A drone's removable tailplane stands on a short fairing on top of the tail cone; this is that fairing. The datum is the front tail screw, at the face of its insert. A second M5 screw is 109 mm behind it at the same height. Both go into inserts 8 mm long, and 8 mm metal sleeves in the tailplane come down onto them. The cone is nearly round, about 74 mm across under the front screw and 66 under the rear one, and its top lies 13 and 20 mm below the datum. The tailplane's underside is a shallow, rounded V. Between the screws, 58 mm behind the datum, a 34 x 12 x 12 mm electrical socket faces up, its face 1.2 mm above the datum, with its cable coming from the cone. The tail lifts or pushes with up to 60 N. Sixty a year.

Both mating faces are curved, one to the cone and one to the tailplane, and at the screws there are only about 14 to 23 mm of height between them. I make it in sintered nylon, painted, and glue it on the cone.

Outside it is a streamlined body, about 290 mm long and some 50 mm wide. Its sides reach down round the cone's top, which gives the glue a saddle instead of a line. Its upper face is hollowed to the tailplane's underside, so the tail can't rock on the two screws.

Inside it is hollow from below. A 16 mm column is left round each insert, and a box round the socket. Over the hollow the roof is about 5 mm at the thinnest. Beside the socket the cable way cuts through the box's long sides and up into the roof, and leaves only 1.1 to 2 mm there, in a strip 26 mm long and 6 mm wide on each side. Those strips lie clear of the screws' columns.

Above each insert an 8.5 mm hole takes the tailplane's sleeve. The sleeves place the tail and pass the screws' clamping force to the insert, so the nylon is not squeezed. Sixty newtons over two M5 inserts is a light load.

The part in CadQuery (millimetres):

```python
"""Pylon. Glued on the cone; the tailplane's screws go into its inserts, and its socket takes the tail's plug.

x runs aft and z up, in the aircraft's coordinates: the datum, the front screw at its insert's face, lies at (1498, 0, 314).
"""

import math
import cadquery as cq

BOND = 0.12  # glue line under a formed skin
SLIP = 0.1  # glue line or sliding play in a printed seat
HULL_ROWS = [
    (0, 5, 263, 253, 2.0), (40, 38, 294, 224, 2.1), (100, 78, 326, 201, 2.2), (200, 118, 366, 182, 2.25),
    (330, 135, 397, 171, 2.3), (480, 131, 408, 167, 2.35), (640, 115, 403, 171, 2.35), (800, 94, 386, 179, 2.3),
    (950, 75, 366, 189, 2.25), (1100, 59, 345, 202, 2.15), (1250, 47, 326, 214, 2.05), (1450, 38, 305, 225, 2.0),
    (1600, 33, 294, 228, 2.0), (1680, 31, 291, 229, 2.0), (1720, 30.5, 290.5, 229.5, 2.0),
]
DRAFT = 1.5
CONE_END_X = 1718
EDGE_LAND = 3  # glued land along a trailing edge
TAIL = cq.Vector(1456, 0, 320)
TAIL_TIP_Y, TAIL_DIHEDRAL, TAIL_BLEND = 432, 11, 70
TAIL_ROOT_CHORD, TAIL_TIP_CHORD, TAIL_SWEEP = 236, 126, 150
TAIL_THICKNESS, TAIL_WALL = 0.088, 0.9
TAIL_SCREW_X, TAIL_PLUG_X, TAIL_SEAT_Z = (42, 151), 100, 16
PYLON_ROWS = [(280, 1385, 1700, 60), (300, 1400, 1690, 52), (316, 1413, 1682, 48), (330, 1426, 1676, 46)]
PLUG = (34, 12, 12)
PLUG_GAP = 0.8
SLEEVE_D = 8
TAIL_SLEEVE_L = 22
X, Y, Z = cq.Vector(1, 0, 0), cq.Vector(0, 1, 0), cq.Vector(0, 0, 1)


def tan(degrees):
    return math.tan(math.radians(degrees))


def steps(a, b, count):
    return [a + (b - a) * k / (count - 1) for k in range(count)]


def smooth(rows):
    """A cubic spline through rows (x, a, b, ...), as a function of x."""
    xs = [row[0] for row in rows]
    gaps = [b - a for a, b in zip(xs, xs[1:])]
    columns = []
    for values in list(zip(*rows))[1:]:
        rates = [(b - a) / h for a, b, h in zip(values, values[1:], gaps)]
        slopes = [rates[0], *(2 * p * q / (p + q) if p * q > 0 else 0 for p, q in zip(rates, rates[1:])), rates[-1]]
        for _ in range(30):
            slopes[0], slopes[-1] = (3 * rates[0] - slopes[1]) / 2, (3 * rates[-1] - slopes[-2]) / 2
            for k in range(1, len(gaps)):
                a, b = gaps[k - 1], gaps[k]
                slopes[k] = (b * (3 * rates[k - 1] - slopes[k - 1]) + a * (3 * rates[k] - slopes[k + 1])) / (2 * (a + b))
        columns.append((values, slopes))

    def at(x):
        k = sum(knot <= x for knot in xs[1:-1])
        h, t = gaps[k], (x - xs[k]) / gaps[k]
        return [(1 - t) ** 2 * ((1 + 2 * t) * v[k] + t * h * m[k]) + t * t * ((3 - 2 * t) * v[k + 1] + (t - 1) * h * m[k + 1])
                for v, m in columns]

    return at


def spline(points):
    return cq.Edge.makeSpline(points, parameters=list(range(len(points))))


def loop(*runs):
    """A closed wire through runs of points: each run is a spline, and lines join them."""
    edges = []
    for run, after in zip(runs, [*runs[1:], runs[0]]):
        edges.append(spline(run))
        if (run[-1] - after[0]).Length > 1e-6:
            edges.append(cq.Edge.makeLine(run[-1], after[0]))
    return cq.Wire.assembleEdges(edges)


def flipped(points):
    """The same run on the left side, in the other direction."""
    return [cq.Vector(p.x, -p.y, p.z) for p in reversed(points)]


def offset_point(surface, s, t, distance, across):
    """The point t of the section s, moved square to the surface by distance while it stays in the plane across."""
    point = surface(s, t)
    normal = (surface(s + 0.05, t) - surface(s - 0.05, t)).cross(surface(s, t + 1e-4) - surface(s, t - 1e-4)).normalized()
    flat = normal - across * normal.dot(across)
    return point + flat * (distance / flat.dot(flat))


def oval(t, half, height, fullness):
    """Half a full oval with draft at its rim: t from 0 to 1 gives (along the parting, off the parting)."""
    c, s = math.cos(math.pi * t), math.sin(math.pi * t)
    r = (abs(c) ** fullness + abs(s) ** fullness) ** (-1 / fullness)
    return half * c * r - tan(DRAFT) * height * s * r * c, height * s * r


def half_thickness(u):
    """The four-digit aerofoil of unit thickness at u squared of its chord; u below 0 is the lower side."""
    x = u * u
    return 5 * (0.2969 * u + math.copysign(1, u) * (-0.126 * x - 0.3516 * x ** 2 + 0.2843 * x ** 3 - 0.1036 * x ** 4))


HULL = smooth([(math.sqrt(x + 15), *rest) for x, *rest in HULL_ROWS])


def hull(x, t):
    """The right half of the fuselage: t runs from the crown to the keel."""
    width, top, bottom, fullness = HULL(math.sqrt(x + 15))
    z, y = oval(t, (top - bottom) / 2, width, fullness)
    return cq.Vector(x, y, (top + bottom) / 2 + z)


def hull_point(x, t, inset):
    point = offset_point(hull, x, t, inset, X)
    return cq.Vector(x, 0, point.z) if t in (0, 1) else point


def hull_run(x, inset):
    return [hull_point(x, t, -inset) for t in steps(0, 1, 15)]


def stations(x0, x1):
    """Sections along the fuselage, closer together toward the nose."""
    a, b = math.sqrt(x0 + 15), math.sqrt(x1 + 15)
    return [u * u - 15 for u in steps(a, b, max(4, round(b - a) + 1))]


def hull_wire(x, inset):
    run = hull_run(x, inset)
    return loop(run, flipped(run))


def hull_body(x0, x1, inset):
    return cq.Workplane(obj=cq.Solid.makeLoft([hull_wire(x, inset) for x in stations(x0, x1)]))


def tail_plan(y):
    """Leading edge, chord and rise; the V is rounded in the middle."""
    q = abs(y) / TAIL_BLEND
    out = abs(y) if q >= 1 else TAIL_BLEND * (3 + 6 * q * q - q ** 4) / 8
    share = out / TAIL_TIP_Y
    return TAIL_SWEEP * share, TAIL_ROOT_CHORD + (TAIL_TIP_CHORD - TAIL_ROOT_CHORD) * share, out * tan(TAIL_DIHEDRAL)


def tail(y, u):
    edge, chord, rise = tail_plan(y)
    return cq.Vector(edge + chord * u * u, y, rise + chord * TAIL_THICKNESS * half_thickness(u))


def foil_run(surface, y, side, outset):
    """Points of one side of an aerofoil, from nose to tail, standing outset off the inside of the skin."""
    points = [offset_point(surface, y, u, -outset, Y) for u in steps(0, side, 13)]
    points[0] = cq.Vector(points[0].x, y, surface(y, 0).z)
    points[-1] = cq.Vector(surface(y, 1).x + EDGE_LAND, y, points[-1].z)
    return points


def foil_wire(surface, y, outset):
    """The whole section."""
    upper, lower = (foil_run(surface, y, side, outset) for side in (1, -1))
    return loop(upper, lower[::-1])


def tail_body(outset):
    """The rounded middle of the tailplane."""
    sections = [foil_wire(tail, y, outset) for y in steps(-TAIL_BLEND, TAIL_BLEND, 9)]
    return cq.Workplane(obj=cq.Solid.makeLoft(sections))


def fin_run(z, front, back, thickness, edge=1.2):
    """The right side of a level section of a fin."""
    return [cq.Vector(front + (back - front) * u * u, (thickness - 0.3 * edge) * half_thickness(u) + edge / 2 * u * u, z)
            for u in steps(0, 1, 11)]


def fin_wire(*row):
    return loop(fin_run(*row), flipped(fin_run(*row)))


def insert_rods(d, z0, z1):
    """A rod at each tail screw, with z measured from the inserts' faces."""
    return (
        cq.Workplane("XY", origin=(TAIL.x, 0, TAIL.z + TAIL_SEAT_Z - TAIL_SLEEVE_L + z0))
        .pushPoints([(x, 0) for x in TAIL_SCREW_X])
        .circle(d / 2)
        .extrude(z1 - z0)
    )


def plug_pad(length, width, z0, z1, radius):
    """A box with its upright edges rounded, with z measured from the plug's seat."""
    return (
        cq.Workplane("XY", origin=(TAIL.x + TAIL_PLUG_X, 0, TAIL.z - 4 + z0))
        .rect(length, width)
        .extrude(z1 - z0)
        .edges("|Z")
        .fillet(radius)
    )


def plug_room(z0, z1, play=SLIP):
    return plug_pad(PLUG[0] + 2 * play, PLUG[1] + 2 * play, z0, z1, 3 + play)


hollow = (
    cq.Workplane(obj=cq.Solid.extrudeLinear(cq.Face.makeFromWires(fin_wire(280, 1450, 1655, 38, 8)), Z * 29))
    .cut(insert_rods(16, -40, 10))
    .cut(plug_room(-(PLUG_GAP + PLUG[2] + 1.5), 10, 2))
)

seat_x = TAIL.x + tail_plan(0)[0] - 1.7
above_seat = cq.Workplane("XY", origin=(seat_x, 0, TAIL.z + 5)).box(
    1720 - seat_x, 80, 350 - (TAIL.z + 5), centered=(False, True, False)
)

result = (
    cq.Workplane(obj=cq.Solid.makeLoft([fin_wire(*row) for row in PYLON_ROWS]))
    .cut(hollow)
    .cut(tail_body(TAIL_WALL + BOND).translate(TAIL - X * 0.5))
    .cut(above_seat)
    # seats for heat-set inserts, with room for the screws' tips
    .cut(insert_rods(5 + 1, -8, 1))
    .cut(insert_rods(5 + 0.4, -8 - 4, 0))
    .cut(insert_rods(SLEEVE_D + 0.5, 0, 10))
    # the plug's socket, open to the hollow below
    .cut(plug_room(-(PLUG_GAP + PLUG[2]), 8))
    .cut(plug_pad(PLUG[0] - 8, 24, -40, -3, 3))
    .cut(hull_body(1360, CONE_END_X, -BOND))
)
```
